- Holds the front chest shell of a robot figure to its steel frame. Datum: the figure's centre line.
- Shell: 3 mm formed ABS, about 300 mm wide inside where the rib stands, its side walls curving. No fastener may show outside.
- Frame: a flat steel plate behind the rib, with two upright slots for M6, 80 mm either side of the datum. The screws come from behind.
- A guest may push or pull the chest with 60 N.
- The shell comes off for service, so the threads must stand repeated use.
- Quantity: 300 a year.

The shell can't take a screw without showing it, so a rib is bonded across its inside and takes the screws instead. I cut it from 10 mm ABS plate: the same plastic as the shell, so one adhesive joins both and they grow alike with heat.

It spans the full inside width. Its ends follow the curved walls up and down, but are cut square through the plate, while the shell widens toward the back. The gap for the adhesive therefore grows from 0.1 mm at the front face to about 1 mm at the rear one, so the bond needs a gap-filling methacrylate, not a thin solvent cement. The height of 30 mm gives each end a bonding face of 30 x 10.

Two 8 mm holes, 80 mm either side of the middle, take headed M6 heat-set inserts, since threads cut in ABS wear out. The steel bears on the brass heads, so the screws' pull stays off the plastic.

With 30 N at each screw, 70 mm from the rib's end, the section through the hole sees about 6 MPa.

The part in build123d (millimetres):

```python
"""Chest rib. Stands across the front shell, in front of the frame's steel plate. Its origin is in the middle of its front face, on the figure's centre line; x runs across the figure, y up, and z back to the plate."""

import math
from bisect import bisect
from functools import cache
from itertools import accumulate
from build123d import *

SIDES = (-1, 1)  # the robot's left and right
UP = (0, 0, 1)
BACK = (1, 0, 0)
RIGHT = (0, 1, 0)
INSERT_HOLE = 8
INSERT_HEAD = 1.3
CART_W = 460
MAST_X = 128  # middle of the mast and neck, and the torso's seam
WALL = 3
LEAN = 2
BOND = 0.1
TORSO = [(1034, 10, 218, 115, 2.4), (1074, 10, 218, 115, 2.4), (1105, -14, 223, 122, 2.6), (1155, -42, 231, 135, 2.8),
         (1200, -54, 236, 146, 2.8), (1235, -48, 239, 152, 2.8), (1270, -25, 239, 155, 2.8), (1305, 15, 236, 155, 2.8),
         (1340, 48, 221, 152, 2.7), (1365, 62, 204, 143, 2.6), (1383, 70, 190, 122, 2.4), (1393, 74, 183, 90, 2.2),
         (1399, 75, 181, 62, 2), (1408, 75, 181, 53, 2), (1424, 75, 181, 53, 2)]
RIB_T = 10
CHEST_Z = 1265
CHEST_RIB_H = 30
TAPPED_T = 6
MAST = 40
CHEST_SCREW_Y = 80
YOKE_X = MAST_X - MAST / 2 - TAPPED_T
CHEST_RIB_X = YOKE_X - INSERT_HEAD - RIB_T


def drill(d, places, reach=60):
    """Holes in the part being built, reaching to both sides of each place."""
    with Locations(*places):
        Cylinder(d / 2, 2 * reach, mode=Mode.SUBTRACT)


def blend(rows, count):
    """Rows at even steps, on curves that pass through the given ones and never overshoot them."""
    steps = [max(math.dist(a[:2], b[:2]), math.dist(a[2:4], b[2:4]), math.hypot(a[1] - b[1], a[4] - b[4])) for a, b in zip(rows, rows[1:])]
    rates = [[(v - u) / h for u, v in zip(a, b)] for a, b, h in zip(rows, rows[1:], steps)]
    slopes = [rates[0], *([2 * p * q / (p + q) if p * q > 0 else 0 for p, q in zip(a, b)] for a, b in zip(rates, rates[1:])), rates[-1]]
    starts, out = [0, *accumulate(steps)], []
    for i in range(count):
        s = starts[-1] * i / (count - 1)
        k = min(bisect(starts, s), len(steps)) - 1
        h = steps[k]
        t = (s - starts[k]) / h
        out.append([(1 + 2 * t) * (1 - t) ** 2 * a + t * (1 - t) ** 2 * h * p + t * t * (3 - 2 * t) * b + t * t * (t - 1) * h * q
                    for a, b, p, q in zip(rows[k], rows[k + 1], slopes[k], slopes[k + 1])])
    return out


def arch(ua, va, ub, vb, rise, n, crown, count=18):
    """Evenly spaced points on a superellipse that rises over the seam from a to b, highest at the share crown."""
    a, b = Vector(ua, va, 0), Vector(ub, vb, 0)
    top, fine = a + (b - a) * crown, []
    for k in range(201):
        foot = (a if k < 100 else b) - top
        h = rise * math.sin(k * math.pi / 200) ** (2 / n) if 0 < k < 200 else 0
        reach = (foot.length - math.tan(math.radians(LEAN)) * h) * abs(math.cos(k * math.pi / 200)) ** (2 / n)
        fine.append(top + foot.normalized() * reach + Vector(0, 0, h))
    run = [0, *accumulate((q - p).length for p, q in zip(fine, fine[1:]))]
    spots = [(bisect(run, run[-1] * k / count) - 1, run[-1] * k / count) for k in range(1, count)]
    return [a, *(fine[i] + (fine[i + 1] - fine[i]) * ((s - run[i]) / (run[i + 1] - run[i])) for i, s in spots), b]


def lattice(rows, inset, stations):
    """The points of a half shell over its seam plane, moved in by inset along the normals; its end rows stay flat."""
    net = [arch(*row) for row in blend(rows, stations)]
    last, wide, out = len(net) - 1, len(net[0]) - 1, []
    for i, row in enumerate(net):
        along = [net[min(i + 1, last)][j] - net[max(i - 1, 0)][j] for j in range(wide + 1)]
        normals = [along[j].cross(row[min(j + 1, wide)] - row[max(j - 1, 0)]).normalized() for j in range(wide + 1)]
        way = math.copysign(1, (row[-1] - row[0]).cross(along[0] + along[-1]).Z)
        moved = [p + n * inset * way for p, n in zip(row, normals)]
        if i in (0, last):
            square = (row[-1] - row[0]).cross(Vector(UP)).normalized()
            level = sum(p.dot(square) for p in moved) / len(moved)
            moved = [p + square * (level - p.dot(square)) for p in moved]
        out.append(moved)
    return out


def skin(rows, place, inset, root, stations):
    """The solid under a half shell, carried on past the seam by root; a root of 0 gives both halves.
    place takes (u, v, height over the seam) to the product."""
    wires = []
    for row in lattice(rows, inset, stations):
        row = [Vector(p.X, p.Y, -min(root, 2)) if j in (0, len(row) - 1) else p for j, p in enumerate(row)]
        curves = [Edge.make_spline([place(p.X, p.Y, side * p.Z) for p in row[::side]], parameters=list(range(len(row)))) for side in ((1,) if root else (1, -1))]
        if root:
            flare = (row[-1] - row[0]).normalized() * root * math.tan(math.radians(LEAN))
            feet = [row[-1] + flare - Vector(0, 0, root), row[0] - flare - Vector(0, 0, root)] if root > 2 else []
            corners = [place(*p) for p in (row[-1], *feet, row[0])]
            curves += [Edge.make_line(p, q) for p, q in zip(corners, corners[1:])]
        wires.append(Wire(curves))
    return Solid.make_loft(wires)


@cache
def torso_loft(way, inset, root):
    """way is -1 for the front half and 1 for the back."""
    rows = [(-w, z, w, z, abs((x1 if way > 0 else x0) - MAST_X), n, 0.5) for z, x0, x1, w, n in TORSO]
    return skin(rows, lambda y, z, h: Vector(MAST_X + way * h, y, z), inset, root, 64)


level = Plane((CHEST_RIB_X, 0, CHEST_Z), RIGHT, BACK)
inside = level.to_local_coords((torso_loft(-1, WALL, 2) & Face.make_rect(900, 2 * CHEST_RIB_H, level)).faces()[0])
with BuildPart() as rib:
    with BuildSketch():
        Rectangle(CART_W, CHEST_RIB_H)
        for side in SIDES:
            add(inside.translate((side * BOND, 0)), mode=Mode.INTERSECT)
    extrude(amount=RIB_T, dir=UP)
    drill(INSERT_HOLE, [(side * CHEST_SCREW_Y, 0) for side in SIDES])

result = rib.part
```
